- Lifting blade of a toy helicopter's rotor that turns clockwise seen from above, at 2,700 rpm in hover and 3,300 at most.
- Datum: the blade's pivot, 12 mm from the mast; x outward along the blade, z up from the middle of the slot.
- Holder: slot 1.8 mm high with a 2.0 mm post. Its jaws reach x 3.4 and z ±1.95. Its solid block begins 4.4 mm inboard and is 6 mm wide there.
- The blade must swing out by spin alone and fold at least 90° either way when it hits something.
- Reach: at most 75 mm from the pivot.
- Lift: 0.06 N in hover, 0.09 N at full power.
- It will strike hands and furniture: no sharp edges, no splinters.
- Two per toy: 1,000,000 a year.

Striking fingers and chairs rules out anything brittle, so the blade is polypropylene, moulded in one piece. The sheet is about 0.7 mm thick, with no knife edge.

It reaches 66.5 mm from the pivot. The chord narrows from about 16 mm near the root to 9 mm at the tip. The section is one arc of about 34 mm radius along the whole length. As the chord narrows it uses less of the arc's steep rear, so the pitch falls from 19° to 13° towards the faster tip, without a twisted surface.

The root is a 7.2 mm disc, 1.6 mm thick, with a 2.25 mm hole, loose enough to swing freely. At full speed 0.63 g at 40 mm from the mast pulls 3.0 N, or 0.4 MPa beside the hole. The lifting sheet starts 1 mm beyond the jaws, so it clears them as the blade folds.

The part in FreeCAD (millimetres):

```python
"""Lower blade."""

import math

import FreeCAD as App
import Part
from FreeCAD import Vector

BLADE_L, ROOT_R, ROOT_T, ROOT_L, PIVOT_HOLE_D = 66.5, 3.6, 1.6, 10.0, 2.25
SHOULDER_X, BLADE_RISE, BLADE_DROOP = 4.4, 2.4, 3.3
BLADE_CAMBER = [(-1, 0.0, 0.72), (8, -1.55, 0.75), (18, -6.6, 0.85)]  # behind the leading edge, top face, thickness; no knife edge
BLADE_PLAN = [(SHOULDER_X, ROOT_R), (64.5, 2.6), (BLADE_L, -6.1), (13.6, -13.2), (9.8, -3.9), (SHOULDER_X, -ROOT_R)]


def flat(points, radius):
    """A polygon whose corners are rounded by {corner's number: radius}."""
    points = [Vector(x, y, 0) for x, y in points]
    corners = []
    for k, p in enumerate(points):
        r = radius.get(k, 0)
        u = (points[k - 1] - p).normalize()
        v = (points[(k + 1) % len(points)] - p).normalize()
        half = u.getAngle(v) / 2
        setback = r / math.tan(half)
        middle = p + (u + v).normalize() * (r / math.sin(half) - r)
        corners.append((r, p + u * setback, middle, p + v * setback))
    edges = []
    for k, (r, start, middle, end) in enumerate(corners):
        edges.append(Part.LineSegment(corners[k - 1][3], start).toShape())
        if r:
            edges.append(Part.Arc(start, middle, end).toShape())
    return Part.Face(Part.Wire(edges))


def across(points, half=30):
    """A side view (x, z) drawn out along y, across the blade."""
    outline = [Vector(x, -half, z) for x, z in points]
    return Part.Face(Part.makePolygon(outline + outline[:1])).extrude(Vector(0, 2 * half, 0))


def upright(face, z0, z1):
    return face.translated(Vector(0, 0, z0)).extrude(Vector(0, 0, z1 - z0))


def blade_arc(share):
    """The blade's camber line well behind the root, at that share of its thickness below the top face."""
    return Part.Arc(*[Vector(-15, ROOT_R - back, BLADE_RISE + BLADE_DROOP * 20 / BLADE_L + z - share * t) for back, z, t in BLADE_CAMBER])


def blade_sheet(top, bottom=None):
    """The cambered sheet that a blade is cut from, between two shares of its thickness; without a bottom, all that lies under it."""
    upper = blade_arc(top)
    lead, trail = upper.StartPoint, upper.EndPoint
    if bottom is not None:
        lower = blade_arc(bottom)
        rest = [
            Part.LineSegment(trail, lower.EndPoint).toShape(),
            lower.toShape(),
            Part.LineSegment(lower.StartPoint, lead).toShape(),
        ]
    else:
        rest = Part.makePolygon([trail, Vector(trail.x, trail.y, -25), Vector(lead.x, lead.y, -25), lead]).Edges
    face = Part.Face(Part.Wire([upper.toShape()] + rest))
    return face.extrude(Vector(1.5 * BLADE_L, 0, -1.5 * BLADE_DROOP))


def make_upper_blade():
    """For the anticlockwise rotor: along x, leading edge toward +y."""
    plan = flat(BLADE_PLAN, {1: 3.5, 2: 0.8, 3: 2.5, 4: 3})
    root_plan = flat([(0, -ROOT_R), (ROOT_L, -ROOT_R), (ROOT_L, ROOT_R - 0.15), (SHOULDER_X, ROOT_R), (0, ROOT_R)], {1: 3, 2: 3})
    round_end = Part.makeCylinder(ROOT_R, ROOT_T, Vector(0, 0, -ROOT_T / 2), Vector(0, 0, 1), 180)
    round_end = round_end.rotated(Vector(0, 0, 0), Vector(0, 0, 1), 90)
    blade = upright(root_plan, -ROOT_T / 2, ROOT_T / 2).fuse(round_end).removeSplitter()

    # The root is filled up to the sheet, whose end is chamfered clear of the holder
    root = upright(root_plan, 0, 4).common(upright(plan, 0, 4)).common(blade_sheet(0.5))
    vane = upright(plan, -8, 4).common(blade_sheet(0, 1)).fuse(root)
    vane = vane.cut(across([(SHOULDER_X - 1, ROOT_T / 2), (SHOULDER_X, ROOT_T / 2), (SHOULDER_X + 2, 4), (SHOULDER_X - 1, 4)]))
    blade = blade.fuse(vane).removeSplitter()
    return blade.cut(Part.makeCylinder(PIVOT_HOLE_D / 2, 5, Vector(0, 0, -2.5)))


part = make_upper_blade()

result = part.mirror(Vector(0, 0, 0), Vector(0, 1, 0))
Part.show(result)
```
